- Closes a hoist's oil-filled gear room and forms the back of the dry control room in front of it. 3,000 a year.
- Datum: motor axis, x right, y up, z forward from the chain plane.
- Frame joint at z 110.5: outline 342 x 260, corners 52, centred on (50, 15); eight M8 threads near the edge; 8 mm dowels at (-103, 45) and (130, -97).
- Bearings from z 152: 15 x 42 x 13 on the axis; 25 x 52 x 15 at (107.7, 15.1), loaded with up to 6 kN.
- Shaft seal 15 x 26 x 7, its outer face at z 177.
- Brake: three M8 on radius 64 at z 184, 39 N m.
- Also at z 184: two M8 at (41, 123) and (41, -92) for the rods that carry the control cover while its screws are out; M5 for the switch panel at (165, 124) and (92, -62), for earth wires at (-80, 92), (-75, -78) and (60, -92), and for the loom bar at (198, 44), where it stands on the 2 mm panel. The bar's other M5, at (-88, 44), is at z 186.
- Control cover: rim at z 238, M6 on 290 x 224.
- Three connectors on the left at x -122, z 200, 55 mm apart, holes 26.
- Filler, level and drain for 2.2 l of oil; a 22 mm cable passage at (168, -88).
- Into the control room from below: an M20 cable gland at x 139, z 196, and M5 for the pendant's strain wire at x 150, z 176. From above: M8 for a blanking screw at x -25, z 215.
- Hosed down outside.

Two rooms back to back, with bosses at many depths, suit a die casting in A380; 3,000 a year carries the die. A 5 mm partition at z 160 separates oil from switchgear. The oil side has 5 mm walls and the dry side 3.5. The four bosses for the control cover's screws are hollow from the oil side, 2 mm off centre. They are 15 across, so that 7.9 - 2 - 3 = 2.9 mm parts oil from switchgear there; bosses of 12.8 would leave only 1.8 mm.

Both bearing seats, the joint face and the dowel holes are machined from the gear side, so the gear centres do not depend on turning the casting over. The seats are 0.2 mm deeper than the bearings, for end play. The second dowel's hole is a slot 1 mm longer than wide that points at the first, so small errors in their distance do not jam the joint.

Ribs run from the bearing bosses to the screw bosses and carry the tooth forces to the frame. Three more join the brake's posts, each of which takes 39 / 0.064 / 3 = 200 N. The long holes for the frame screws are cored from both ends, and their heads sit in the dry room. Ports get thicker wall and a spot face. Ten screw holes come through into the dry room, where hose water could creep in along the threads: the strain wire's M5 is 12 deep in a wall of 8, and the connectors' nine M3 are 10 deep in a wall of 6. So their screws go in with thread sealant, which is renewed whenever one has been out.

The model, in build123d:

```python
"""Gear cover."""

import functools
import math
from build123d import *

BODY_W, BODY_H, BODY_R, BODY_X, BODY_Y = 342, 260, 52, 50, 15
BODY_TOP, BODY_BOTTOM, BODY_LEFT, BODY_RIGHT = BODY_Y + BODY_H / 2, BODY_Y - BODY_H / 2, BODY_X - BODY_W / 2, BODY_X + BODY_W / 2
WALL = 5
DRY_WALL = 3.5
DRAFT = 0.5
CORE_DRAFT = 1
GASKET = 0.5
CORNER_R, ROOT_R, STEP_R, RIB_R, TIGHT_R, RIB_W = 3.5, 1.5, 1.3, 1, 0.8, 3.5  # cast radii: a later blend rolls in an earlier, larger one
BOSS_WALL = 6
SCREW_BOSS = 15
HOLLOW_D = 11
LEADS = {5: 3.6, 6: 4.4, 8: 6.2}
LEAD_IN, END_PLAY = 0.8, 0.2  # of the bearing seats and the gear shafts
STOCK = 0.6
BORE_STOCK = 0.8
SLIP = -0.02
CLEARANCE = {3: 3.2, 4: 4.5, 5: 5.5, 6: 6.6, 8: 9}
FRAME_FRONT = 110
GEAR_WALL = 160
CONTROL_FACE = 238
PINION_SEALS = ((22, 35, 7), (15, 26, 7))
CONTROL_FLOOR = GEAR_WALL + WALL
SEAL_BOSS = 177
TUNNEL_AT, TUNNEL_D = (168, -88), 22  # leads the motor and limit wires past the gear room
FILLER_AT, BLANK_AT, SPOT_FACE = (162, 147), (-25, 215), 1.3  # x and z on the top; depth of the plugs' seats
DRAIN_AT, GLAND_AT, ANCHOR_AT = (35, FILLER_AT[1]), (139, 196), (150, 176)  # x and z on the underside
LEVEL_AT = (-18, FILLER_AT[1])
OIL_PORT = 16
PORT_SEAT = 24
PORT_WALL = 8
BLANK_PORT = (8, 14, 17)
GLAND_PORT = (20, 12, 30)
ANCHOR_PORT = (5, 12, 12)
COVER_THREAD = 18
BRAKE_THREAD = 20
PANEL_THREAD = 14
SOCKET_X, SOCKET_Y, SOCKET_Z, SOCKET_PITCH, SOCKET_PAD = BODY_LEFT - 1, 6, 200, 55, (50, 156)
SOCKET_HOLE = 26
SOCKET_SCREW_R = 18


def corners(x, y, at=(0, 0)):
    return [(at[0] + i * x, at[1] + j * y) for j in (1, -1) for i in (-1, 1)]


def polar(r, angle):
    return (r * math.cos(math.radians(angle)), r * math.sin(math.radians(angle)))


def circle_of(n, r, start=0):
    return [polar(r, start + k * 360 / n) for k in range(n)]


def mirrored(side, x=1, y=1):
    """A closed outline from one of its sides; -1 names the coordinate that changes sign."""
    return [*side, *((x * u, y * v) for u, v in reversed(side))]


def along_walls(inset, left=(), right=(), bottom=(), top=()):
    return [*((BODY_LEFT + inset, y) for y in left), *((BODY_RIGHT - inset, y) for y in right),
            *((x, BODY_BOTTOM + inset) for x in bottom), *((x, BODY_TOP - inset) for x in top)]


BODY_AT = (BODY_X, BODY_Y)
COVER_SCREWS = corners(145, 112, BODY_AT)
GEAR_SCREWS = along_walls(18, left=(-28, 76), right=(-50, 78), bottom=(100, -46), top=(-46, 130))
COVER_DOWELS = along_walls(18, left=[45], bottom=[130])
DOWEL_D = 8
DOWEL_DEPTH = 11
DOWEL_SLOT = 1  # the second dowel's hole is so much longer than wide
SOCKET_YS = [SOCKET_Y + k * SOCKET_PITCH for k in (1, 0, -1)]
SOCKET_SCREWS = circle_of(3, SOCKET_SCREW_R, 90)
CARRIERS = [(41, 123), (41, -92)]
FIRST = (1.5, 12, 133)
CENTRES = FIRST[0] * (FIRST[1] + FIRST[2]) / 2
COUNTER_ANGLE = 8
COUNTER_AT = polar(CENTRES, COUNTER_ANGLE)
COVER_SEATS = 152
BEARINGS = {4210: (50, 90, 23), 6004: (20, 42, 12), 6205: (25, 52, 15), 6206: (30, 62, 16), 6210: (50, 90, 20), 6302: (15, 42, 13), 6305: (25, 62, 17)}
POST_Z = 184
BRAKE_SCREWS = circle_of(3, 64, 90)
PANEL_T = 2
PANEL_Z = POST_Z + PANEL_T
PANEL_SCREWS, BAR_Y = [(165, 124), (92, -62)], 44  # the upper carrier rod clamps the panel too
BAR_SCREWS = [(-88, BAR_Y), (198, BAR_Y)]
EARTH_SCREWS = [(-80, 92), (-75, -78), (60, -92)]  # in the gear cover, one each for mains, trolley and motor


def slope(angle):
    return math.tan(math.radians(angle))


def rod(d, z0, z1, at=((0, 0),), mode=Mode.ADD):
    with Locations(*[(x, y, (z0 + z1) / 2) for x, y in at]):
        Cylinder(d / 2, abs(z1 - z0), mode=mode)


def drill(d, depth, way, starts, mode=Mode.SUBTRACT):
    with Locations(*[Plane(start, z_dir=way).location for start in starts]):
        Cylinder(d / 2, depth, align=(Align.CENTER, Align.CENTER, Align.MIN), mode=mode)


def block(xs, ys, zs, mode=Mode.ADD):
    with Locations(tuple(sum(span) / 2 for span in (xs, ys, zs))):
        Box(*(abs(b - a) for a, b in (xs, ys, zs)), mode=mode)


def across(size, middle=0):
    return (middle - size / 2, middle + size / 2)


def turn(*points, mode=Mode.ADD):
    """Revolves an outline of (diameter, z) about z; a third number rounds that corner."""
    with BuildSketch(Plane.XZ) as half:
        with BuildLine():
            Polyline(*[(d / 2, z) for d, z, *_ in points], close=True)
        make_face()
        for d, z, r in (point for point in points if len(point) == 3):
            fillet(half.vertices().sort_by_distance((d / 2, z, 0))[0], r)
    revolve(half.sketch, axis=Axis.Z, mode=mode)


def boss(d, root, tip, at=((0, 0),), mode=Mode.ADD, draft=1.5):
    """A cast boss that is d across at its tip."""
    with Locations(*[Plane((x, y, root), z_dir=(0, 0, tip - root)).location for x, y in at]):
        Cone(d / 2 + abs(tip - root) * slope(draft), d / 2, abs(tip - root), align=(Align.CENTER, Align.CENTER, Align.MIN), mode=mode)


def cored(d, mouth, floor, at=((0, 0),), draft=1.5, mode=Mode.SUBTRACT):
    """A cast hole that is d across at its mouth."""
    boss(d - 2 * abs(floor - mouth) * slope(draft), mouth, floor, at, mode, draft)


def core_pins(d, mouth, floor, at=((0, 0),)):
    """The die's pins for holes that are d across at their mouths."""
    cored(d, mouth, floor, at, CORE_DRAFT, Mode.ADD)


def seat_of(d, mouth, floor, at=((0, 0),), mode=Mode.ADD):
    """What is bored out for a bearing or a seal, with its lead-in."""
    lead = math.copysign(LEAD_IN, floor - mouth)
    rod(d, mouth, floor, at, mode)
    boss(d, mouth - lead, mouth + lead, at, mode, 45)


def rounded(xs, ys, r, z=0, plane=Plane.XY):
    with BuildSketch(plane.offset(z)) as sketch:
        with Locations((sum(xs) / 2, sum(ys) / 2)):
            RectangleRounded(abs(xs[1] - xs[0]), abs(ys[1] - ys[0]), r)
    return sketch.sketch


def outline(points, r=0, plane=Plane.XY):
    with BuildSketch(plane) as sketch:
        with BuildLine():
            Polyline(*points, close=True)
        make_face()
        if r:
            fillet(sketch.vertices(), r)
    return sketch.sketch


def slot(a, b, width, z=0, plane=Plane.XY):
    with BuildSketch(plane.offset(z)) as sketch:
        with Locations(((a[0] + b[0]) / 2, (a[1] + b[1]) / 2)):
            SlotCenterToCenter(math.dist(a, b), width, rotation=math.degrees(math.atan2(b[1] - a[1], b[0] - a[0])))
    return sketch.sketch


def drafted(sketch, length, draft=CORE_DRAFT, mode=Mode.ADD, edge=0):
    """Extrudes a sketch that lies square to z, up or down, narrowing as it goes; edge rounds its tip."""
    face = sketch.face()
    with BuildPart(mode=Mode.PRIVATE) as lump:
        extrude(face if face.normal_at().Z * length > 0 else -face, abs(length), taper=draft)
        if edge:
            fillet(lump.edges().group_by(Axis.Z)[-1 if length > 0 else 0], edge)
    add(lump.part, mode=mode)


def floor_ribs(lines, floor, tip, draft=2):
    """Takes ribs with round roots and tips out of a core; each line is a pair of places."""
    way, foot = math.copysign(1, tip - floor), RIB_W / 2 + abs(tip - floor) * slope(draft)
    side = [(RIB_W / 2, tip), (foot, floor), (foot + ROOT_R + 0.1, floor), (foot + ROOT_R + 0.4, floor - way * (BOSS_WALL + 1))]
    with BuildSketch() as section:
        add(outline(mirrored(side, x=-1)))
        fillet([v for v in section.vertices() if abs(v.X) < foot + 0.1], ROOT_R)
    starts = [Plane((*a, 0), x_dir=(a[1] - b[1], b[0] - a[0], 0), z_dir=(b[0] - a[0], b[1] - a[1], 0)) for a, b in lines]
    add([extrude(start * section.sketch, math.dist(*line), start.z_dir, mode=Mode.PRIVATE) for start, line in zip(starts, lines)], mode=Mode.SUBTRACT)


def pad(xs, ys, r, root, tip, mode=Mode.ADD, draft=CORE_DRAFT, edge=0):
    """A drafted block with round corners, of these sizes at its tip."""
    more = abs(tip - root) * slope(draft)
    drafted(rounded(*((a - more, b + more) for a, b in (xs, ys)), r + more, root), tip - root, draft, mode, edge)


def blend(part, r=RIB_R):
    """Rounds the corners that the last feature makes with what was there."""
    fillet(part.edges(Select.NEW), r)


def cast_in(core, features, r=RIB_R):
    """Features that stand in a casting's room: they are taken out of the core, and their roots are rounded."""
    add(features, mode=Mode.SUBTRACT)
    blend(core, r)


FAR = 400  # past the end of any piece


def body_section(inset, z):
    return rounded(across(BODY_W - 2 * inset, BODY_X), across(BODY_H - 2 * inset, BODY_Y), BODY_R - inset, z)


def skin(z):
    """How far the draft takes the outside in from the gear room's joint."""
    return abs(z - FRAME_FRONT) * slope(DRAFT)


def room_section(inset, z, bosses):
    """The inside of the wall, with bosses (diameter, places) tied to it."""
    with BuildSketch(Plane.XY.offset(z)) as sketch:
        add(body_section(inset, 0))
        for d, places in bosses:
            with Locations(*places):
                Circle(d / 2, mode=Mode.SUBTRACT)
            add([slot(at, to_wall(at), RIB_W) for at in places], mode=Mode.SUBTRACT)
        for amount in (-CORNER_R, CORNER_R):
            offset(amount=amount)
    return sketch.sketch


def room(mouth, floor, wall, *bosses):
    with BuildPart() as core:
        extrude(room_section(skin(mouth) + wall, mouth, bosses), floor - mouth)
        draft(core.faces() - core.faces().filter_by(Plane.XY), Plane((0, 0, mouth), z_dir=(0, 0, floor - mouth)), CORE_DRAFT)
        fillet(core.faces().sort_by(Axis.Z)[0 if floor < mouth else -1].edges(), ROOT_R)
    return core.part


def to_wall(at, by=40):
    """A point that much nearer to the body's nearest wall, or beyond it."""
    x, y = (math.copysign(max(abs(v) - (size / 2 - BODY_R), 0), v) for v, size in ((at[0] - BODY_X, BODY_W), (at[1] - BODY_Y, BODY_H)))
    return (at[0] + by * x / math.hypot(x, y), at[1] + by * y / math.hypot(x, y))


GEAR_BOSSES = ((SCREW_BOSS, GEAR_SCREWS), (SCREW_BOSS, COVER_DOWELS), (TUNNEL_D + 2 * DRY_WALL, [TUNNEL_AT]))
COVER_BOSSES = ((SCREW_BOSS, COVER_SCREWS),)  # hollow from the oil side, so their walls part oil from switchgear
POSTS = [(POST_Z, PANEL_SCREWS + BAR_SCREWS[1:] + EARTH_SCREWS), (PANEL_Z, BAR_SCREWS[:1])]  # the loom bar's right foot stands on the panel
COVER_RIBS = [*(((0, 0), at) for at in (COUNTER_AT, *GEAR_SCREWS[:2], *GEAR_SCREWS[5:7])), *((COUNTER_AT, at) for at in (*GEAR_SCREWS[2:5], GEAR_SCREWS[7]))]


def port(d, depth, seat, way, starts, sunk=2):
    """What is cut for a hole through the wall, with its spot face."""
    drill(d, depth, way, starts, Mode.ADD)
    drill(seat, sunk, way, starts, Mode.ADD)


def dowel_holes(places, z0, z1, mode=Mode.ADD):
    """What is cut for a pair of dowels: a hole for the first, and for the second a slot that points at the first."""
    first, second = map(Vector, places)
    half = (second - first).normalized() * DOWEL_SLOT / 2
    rod(DOWEL_D - SLIP, z0, z1, places[:1], mode)
    extrude(slot(tuple(second - half), tuple(second + half), DOWEL_D - SLIP, z0), z1 - z0, mode=mode)


def cover_gear_room():  # the core of the gear cover's oil side
    with BuildPart() as core:
        add(room(FRAME_FRONT + GASKET - STOCK, GEAR_WALL, WALL, *GEAR_BOSSES))
        with BuildPart(mode=Mode.PRIVATE) as ports:
            pad(across(PORT_SEAT, FILLER_AT[0]), (BODY_TOP - PORT_WALL, FAR), RIB_R, CONTROL_FLOOR, FILLER_AT[1] - PORT_SEAT / 2 - 1)
            pad(across(PORT_SEAT, DRAIN_AT[0]), (-FAR, BODY_BOTTOM + PORT_WALL), RIB_R, CONTROL_FLOOR, DRAIN_AT[1] - PORT_SEAT / 2 - 1)
            pad((BODY_RIGHT - PORT_WALL, FAR), across(PORT_SEAT, LEVEL_AT[0]), RIB_R, CONTROL_FLOOR, LEVEL_AT[1] - PORT_SEAT / 2 - 1)
        cast_in(core, ports.part, TIGHT_R)
        with BuildPart(mode=Mode.PRIVATE) as seats:
            for number, at in ((6302, (0, 0)), (6205, COUNTER_AT)):
                boss(BEARINGS[number][1] + 2 * WALL, CONTROL_FLOOR, COVER_SEATS, [at])
        cast_in(core, seats.part, ROOT_R)
        floor_ribs(COVER_RIBS, GEAR_WALL, COVER_SEATS + 1)
    return core.part


def control_room():  # the core of the gear cover's dry side, with the posts of brake, carrier rods and panel
    with BuildPart() as core:
        add(room(CONTROL_FACE + STOCK, CONTROL_FLOOR, DRY_WALL, *COVER_BOSSES))
        with BuildPart(mode=Mode.PRIVATE) as posts:
            pad(across(16, BLANK_AT[0]), (BODY_TOP - PORT_WALL, FAR), RIB_R, GEAR_WALL, BLANK_AT[1] + 9, draft=DRAFT)
            pad(across(32, GLAND_AT[0]), (-FAR, BODY_BOTTOM + PORT_WALL), RIB_R, GEAR_WALL, GLAND_AT[1] + 16, draft=DRAFT)
            turn((0, GEAR_WALL), (50, GEAR_WALL), (48, 170, 2), (36, 170, ROOT_R), (35, SEAL_BOSS, ROOT_R), (0, SEAL_BOSS))
            boss(BEARINGS[6205][1] + BOSS_WALL, GEAR_WALL, COVER_SEATS + BEARINGS[6205][2] + BOSS_WALL, [COUNTER_AT])
            boss(17, GEAR_WALL, POST_Z + STOCK, BRAKE_SCREWS + CARRIERS)
            for tip, places in POSTS:
                boss(11, GEAR_WALL, tip, places)
        cast_in(core, posts.part, STEP_R)
        floor_ribs([(BRAKE_SCREWS[k - 1], at) for k, at in enumerate(BRAKE_SCREWS)], CONTROL_FLOOR, SEAL_BOSS)  # these take the brake's torque
    return core.part


def cover_block():
    """The gear cover's outside, with the pad for the sockets."""
    face = FRAME_FRONT + GASKET - STOCK
    with BuildPart() as socket_pad:
        pad(across(SOCKET_PAD[0], SOCKET_Z), across(SOCKET_PAD[1], SOCKET_Y), 6, -BODY_LEFT - DRY_WALL, STOCK - SOCKET_X, draft=20)
    with BuildPart() as cover:
        drafted(body_section(0, face), CONTROL_FACE + STOCK - face, DRAFT)
        add(socket_pad.part, rotation=(0, -90, 0))
        blend(cover, ROOT_R)
    return cover.part


@functools.cache
def gear_cover_casting():
    face, front = FRAME_FRONT + GASKET - STOCK, CONTROL_FACE + STOCK
    with BuildPart() as cover:
        add(cover_block())
        add([cover_gear_room(), control_room()], mode=Mode.SUBTRACT)
        with BuildPart(mode=Mode.SUBTRACT):
            for number, at in ((6302, (0, 0)), (6205, COUNTER_AT)):
                core_pins(BEARINGS[number][1] - BORE_STOCK, COVER_SEATS, COVER_SEATS + BEARINGS[number][2] - STOCK / 2, [at])
            core_pins(44, COVER_SEATS, COVER_SEATS + BEARINGS[6205][2] + 2, [COUNTER_AT])  # clears the inner ring
            core_pins(PINION_SEALS[1][1] - BORE_STOCK, GEAR_WALL, POST_Z)
            core_pins(TUNNEL_D, face, SEAL_BOSS, [TUNNEL_AT])
            for mouth in (face, CONTROL_FLOOR):  # two pins meet in each screw hole
                boss(CLEARANCE[8], mouth, (face + CONTROL_FLOOR) / 2, GEAR_SCREWS, draft=CORE_DRAFT)
            core_pins(LEADS[8], POST_Z + STOCK, CONTROL_FLOOR, BRAKE_SCREWS + CARRIERS)
            core_pins(LEADS[6], front, CONTROL_FACE - COVER_THREAD + 1, COVER_SCREWS)
            for tip, places in POSTS:
                core_pins(LEADS[5], tip, POST_Z - PANEL_THREAD + 4, places)
                core_pins(6, GEAR_WALL, CONTROL_FLOOR, places)
            core_pins(DOWEL_D - 1, face, face + DOWEL_DEPTH, COVER_DOWELS)
            core_pins(HOLLOW_D, CONTROL_FLOOR, FRAME_FRONT + DOWEL_DEPTH + BOSS_WALL + 0.5, COVER_DOWELS)
            core_pins(8, GEAR_WALL - 1, CONTROL_FACE - COVER_THREAD - 4, [to_wall(at, -2) for at in COVER_SCREWS])
    return cover.part


face = FRAME_FRONT + GASKET
with BuildPart() as cover:
    add(gear_cover_casting())
    with BuildPart(mode=Mode.SUBTRACT):  # machined from the gear side; seats to ISO 15 and DIN 3760
        block((-FAR, FAR), (-FAR, FAR), (0, face))
        for number, at in ((6302, (0, 0)), (6205, COUNTER_AT)):
            seat_of(BEARINGS[number][1], COVER_SEATS, COVER_SEATS + BEARINGS[number][2] + END_PLAY, [at])
        seat_of(PINION_SEALS[1][1], SEAL_BOSS, GEAR_WALL)
        dowel_holes(COVER_DOWELS, face, face + DOWEL_DEPTH + 1)
    with BuildPart(mode=Mode.SUBTRACT):  # from the control side and from all round
        block((-FAR, FAR), (-FAR, FAR), (CONTROL_FACE, FAR))
        rod(18, POST_Z, CONTROL_FACE, BRAKE_SCREWS + CARRIERS)
        rod(8, POST_Z - BRAKE_THREAD, POST_Z, BRAKE_SCREWS + CARRIERS)
        rod(6, CONTROL_FACE - COVER_THREAD, CONTROL_FACE, COVER_SCREWS)
        for tip, places in POSTS:
            rod(5, POST_Z - PANEL_THREAD, tip, places)
        block((-FAR, SOCKET_X), (-FAR, FAR), (0, FAR))
        drill(SOCKET_HOLE, 12, (1, 0, 0), [(SOCKET_X, y, SOCKET_Z) for y in SOCKET_YS], Mode.ADD)
        drill(3, 10, (1, 0, 0), [(SOCKET_X, y + v, SOCKET_Z + u) for y in SOCKET_YS for u, v in SOCKET_SCREWS], Mode.ADD)  # come through: screws with sealant
        port(OIL_PORT, 18, PORT_SEAT, (0, -1, 0), [(FILLER_AT[0], BODY_TOP, FILLER_AT[1])], SPOT_FACE)
        port(*BLANK_PORT, (0, -1, 0), [(BLANK_AT[0], BODY_TOP, BLANK_AT[1])], SPOT_FACE)
        port(*GLAND_PORT, (0, 1, 0), [(GLAND_AT[0], BODY_BOTTOM, GLAND_AT[1])])
        port(OIL_PORT, 18, PORT_SEAT, (0, 1, 0), [(DRAIN_AT[0], BODY_BOTTOM, DRAIN_AT[1])], SPOT_FACE)
        port(OIL_PORT, 18, PORT_SEAT, (-1, 0, 0), [(BODY_RIGHT, *LEVEL_AT)], SPOT_FACE)
        port(*ANCHOR_PORT, (0, 1, 0), [(ANCHOR_AT[0], BODY_BOTTOM, ANCHOR_AT[1])], SPOT_FACE)  # comes through: screw with sealant

result = cover.part
```
